Inside the root of a glass-filled plastic propeller blade sits an insert that passes the blade's pull to its pivot. The root is 35 mm wide and 11 mm thick round a 12 mm pivot bore, and the blade gets thinner from about 22 mm outboard. At full speed the blade pulls with 6.1 kN, of which the insert takes a little over half. The plastic is formed round it under pressure, so it must be held in position meanwhile, and any mark this leaves has to lie under the 28 mm thrust washers on the pivot. 3,600 a year.

A flat plate does this job, so I laser-cut it from 3 mm 6061-T6 and ream the bore to 12 mm for the pivot.

It is 28 mm wide, which leaves 3.5 mm of plastic on either side of the bore. Beside the bore 16 x 3 = 48 mm² remain; 3.2 kN gives 67 MPa on average, and roughly three times that at the bore's edge, still below yield.

Glue can't be trusted to pass the pull on, so four 5 mm holes, 19 and 29 mm outboard, let the melt through and key the two together. The plate ends at 38 mm with corners rounded by 10 mm, so that it doesn't notch the plastic.

A 3 mm hole 11 mm from the bore's centre takes a stepped pin of the mould, which sets angle and height. Its 5 mm mark ends 13.5 mm out, under the washer.

The model, in build123d:

```python
"""Blade eye."""

import functools
from build123d import *

BUSH_D = 12
EYE_T, EYE_W, EYE_END, EYE_CORNER, EYE_KEY_D = 3, 28, 38, 10, 5  # a metal eye is moulded into the root
EYE_KEYS = [(x, y) for x in (19, 29) for y in (-6, 6)]
EYE_PIN_X = 11
EYE_PIN_D = 3


@functools.cache
def make_blade_eye():
    """It takes over half of the blade's 6.1 kN pull at 3900 rpm (220 MPa at the bore's edge, 45 in the plastic), and the melt keys through its holes."""
    with BuildPart() as eye:
        with BuildSketch() as outline:
            Rectangle(EYE_END, EYE_W, align=(Align.MIN, Align.CENTER))
            fillet(outline.vertices().group_by(Axis.X)[-1], EYE_CORNER)
            Circle(EYE_W / 2)
        extrude(amount=EYE_T / 2, both=True)
        Hole(BUSH_D / 2)
        with Locations(*EYE_KEYS):
            Hole(EYE_KEY_D / 2)
        with Locations((EYE_PIN_X, 0)):
            Hole(EYE_PIN_D / 2)
    return eye.part


result = make_blade_eye()
```
